This part closes a toy quadcopter's camera box and hangs it under the body. Datum: craft centre at table level, z up, nose -y; mm.

Box: 24.6 x 35, centred at y -2, rim z 12.5, side walls' inner faces x ±11.3. Each side has windows 3.4 wide at y -14 and 10, with upper edges at z 10.9; they run on down through the floor, whose top is z 9.2, and there reach in to x ±8.85. The rear wall has a 7 wide notch at x 3.9 above z 10.5, for 1 mm leads. In front a head 12.4 wide rises to z 16.8, open on top, with a 9 wide slot in its face above an 8.6 lens barrel; the face passes (0, -24.2, 9.3) and is tilted 7 degrees down. Behind this 1 mm face sits the sensor block, 9.7 square and 1.6 thick.

Inside, foam needs a flat face at z 12.7.

Body: flat underside z 14.9, front edge y -20.8, 2.2 holes at (0, -15) and (-3, 13.2). Under each of its four diagonal arms a rib 2 wide starts 16 from the centre and falls to z 12.7 at 23. Tape 1 thick, 17 x 25, goes between.

In a 1 m fall the head can push up with about 60 N; spare the tape. Opened by fingernail. Two-part mould, 50,000 a year.

A 1.2 mm ABS plate spans z 12.7 to 13.9, which leaves the 1 mm for the tape. Two dowels, 2 mm thick and 2.4 mm tall, stand 1.4 mm above the tape, so they find their holes before it grabs. Turned round, they would meet their holes again, but their uneven places then bring the riser up against the body, 1.6 mm inside its rear edge, so the lid goes on one way only.

Along the front edge a buffer rises to 0.1 mm below the body. In a fall it bears there on about 50 mm², so 60 N makes 1.2 MPa and the tape is spared.

On each side a 1 mm blade hangs from the plate by its middle 5 mm, with a barb at both ends. A barb bends 0.55 mm over 9.5 mm to pass the wall, a strain of 0.9 %. Openings in the plate above the barbs let a two-part mould form them.

A riser in front of the body carries a cap over the head. A tongue under the cap fills the slot above the lens. At the rear a tab closes the notch over the leads.

The part in build123d (millimetres):

```python
"""Camera lid."""

from math import cos, radians, sin, tan
from build123d import *

WALL, INSIDE_R = 1.0, 0.4
FIT = 0.2  # clearance between mouldings, each of which holds 0.1
ON_FLOOR = (Align.CENTER, Align.CENTER, Align.MIN)
HANGING = (Align.CENTER, Align.CENTER, Align.MAX)
BELLY_Z = 14.9
PLATE = 1.2
TRAY_W = 41.6
TAPE_T = 1
DOWELS, DOWEL_D, DOWEL_H = ((0, -15), (-3, 13.2)), 2, 2.4  # enter the body before the tape grabs, and only with the lens forward
BOX_W = 24.6
BOX_FRONT = -19.5
BOX_REAR = 15.5
BOX_Y = (BOX_FRONT + BOX_REAR) / 2
LID_Z = BELLY_Z - TAPE_T - PLATE
HEAD_W = 12.4
HEAD_RIM_Z = 16.8
HEAD_TOP = 18.5
HEAD_FRONT = -25.3
HEAD_TILT = 7
BUFFER_Z, BUFFER_REAR = BELLY_Z - 0.1, -18
RISER_Y = -TRAY_W / 2 - FIT
LENS_Z = 9.3
LENS_SLOT = 9
BARREL_D = 8.6
SENSOR_W = 9.7
SENSOR_T = 1.6
CLIP_AT, CLIP_W, CLIP_ROOT, CLIP_BARB, CLIP_Z, CLIP_TIP_Z = 12, 3, 5, 0.75, 10.9, 8.5
CLIP_X = BOX_W / 2 - WALL - FIT
WIFI_T = 0.8
WIFI_Z = 9.7
WIFI_LEADS_X, WIFI_ANTENNA_X = (1.2, 2.4, 3.6), 6.6
EXIT_X, EXIT_W, EXIT_Z = (WIFI_LEADS_X[0] + WIFI_ANTENNA_X) / 2, 7, WIFI_Z + WIFI_T  # notch for the lead and the antenna
CAMERA_WIRE = 1.0


def head_plane(behind=0.0):
    """The camera head's tilted face, with its origin on the lens axis: x across, y up, z forward."""
    y = HEAD_FRONT + (HEAD_TOP - LENS_Z) * tan(radians(HEAD_TILT))
    return Plane((0, y, LENS_Z), x_dir=(1, 0, 0), z_dir=(0, -cos(radians(HEAD_TILT)), -sin(radians(HEAD_TILT)))).offset(-behind)


def head_y(z, behind=0.0):
    return HEAD_FRONT + (HEAD_TOP - z) * tan(radians(HEAD_TILT)) + behind / cos(radians(HEAD_TILT))


def lid_clips():
    """The two clips of the +x side about y = 0, on one blade that hangs from the lid by its middle. A fingernail in a window frees its barb."""
    inner, top = CLIP_X - WALL, LID_Z + PLATE
    with BuildPart() as clips:
        with Locations((CLIP_X - WALL / 2, 0, CLIP_Z)):
            Box(WALL, 2 * CLIP_AT + CLIP_W, top - CLIP_Z, align=ON_FLOOR)
        with BuildSketch(*[Plane.XZ.offset(side * CLIP_AT) for side in (-1, 1)]):
            Polygon((inner, CLIP_Z), (inner + 0.05, CLIP_TIP_Z), (CLIP_X, CLIP_TIP_Z), (CLIP_X + CLIP_BARB, CLIP_Z - 0.3), (CLIP_X + CLIP_BARB, CLIP_Z), align=None)
        extrude(amount=CLIP_W / 2, both=True)
    return clips.part


top, cap = LID_Z + PLATE, HEAD_RIM_Z + FIT
behind = WALL + SENSOR_T + FIT
clips = lid_clips()
with BuildPart() as lid:
    with BuildSketch(Plane.XY.offset(LID_Z)) as plate:
        with Locations((0, BOX_Y)):
            RectangleRounded(BOX_W, BOX_REAR - BOX_FRONT, 0.8)
        with Locations((0, RISER_Y)):
            Rectangle(HEAD_W - FIT, BOX_Y - RISER_Y, align=(Align.CENTER, Align.MIN))
        free = CLIP_AT + CLIP_W / 2 + WALL - CLIP_ROOT / 2
        with Locations((0, BOX_Y)):
            with GridLocations(BOX_W, CLIP_ROOT + free, 2, 2):
                RectangleRounded(BOX_W - 2 * (CLIP_X - 2 * WALL), free, INSIDE_R, mode=Mode.SUBTRACT)
    extrude(amount=PLATE)
    # The buffer along the front edge lies under the body's front edge
    with BuildSketch(Plane.XY.offset(top)):
        add(plate.sketch_local)
        with Locations((0, BUFFER_REAR)):
            Rectangle(2 * BOX_W, BOX_W, align=(Align.CENTER, Align.MAX), mode=Mode.INTERSECT)
    extrude(amount=BUFFER_Z - top)
    with Locations(*[(x, y, top) for x, y in DOWELS]):
        Cylinder(DOWEL_D / 2, DOWEL_H, align=ON_FLOOR)
    chamfer(lid.edges().group_by(Axis.Z)[-1], 0.4)
    with Locations((0, BOX_Y, 0)):
        with PolarLocations(0, 2):
            add(clips)
    # A tab shuts the notch over the lead and the antenna, and a lip inside the rear wall keeps the box from sliding
    with Locations((EXIT_X, BOX_REAR - WALL / 2, LID_Z)):
        Box(EXIT_W - 2 * FIT, WALL, LID_Z - EXIT_Z - CAMERA_WIRE - FIT, align=HANGING)
    with Locations((-EXIT_X - WALL, BOX_REAR - 1.5 * WALL - FIT, LID_Z)):
        Box(EXIT_W - WALL, WALL, WALL, align=HANGING)
    # The cap over the head stands on a riser
    with BuildSketch(Plane.XY.offset(cap)):
        with Locations((0, HEAD_FRONT)):
            RectangleRounded(HEAD_W, RISER_Y - HEAD_FRONT, 0.5, align=(Align.CENTER, Align.MIN))
    extrude(amount=HEAD_TOP - cap)
    chamfer(lid.edges().group_by(Axis.Z)[-1], 0.3)
    with BuildSketch(Plane.YZ):
        Polygon((head_y(cap, behind), cap), (head_y(LID_Z, behind), LID_Z), (RISER_Y, LID_Z), (RISER_Y, cap), align=None)
    extrude(amount=SENSOR_W / 2, both=True)
    # A tongue with a lead-in fills the slot over the lens
    with BuildPart():
        low, front, half = LENS_Z + 2.9, head_y(HEAD_RIM_Z), LENS_SLOT / 2 - FIT / 2
        with BuildSketch(Plane.YZ):
            Polygon((front, cap), (front + 0.1, low), (front + WALL + 0.1, low), (front + WALL + 0.2, cap), align=None)
        extrude(amount=half, both=True)
        with BuildSketch(Plane.XZ):
            side = [(half - 0.4, low), (half - 0.08, low + 0.6), (half, cap)]
            Polygon(*side, *[(-x, z) for x, z in side[::-1]], align=None)
        extrude(amount=BOX_W + HEAD_W, mode=Mode.INTERSECT)
        with BuildSketch(head_plane(-1)):
            Circle(BARREL_D / 2 + FIT)
        extrude(amount=-3 * WALL, mode=Mode.SUBTRACT)

result = lid.part
```
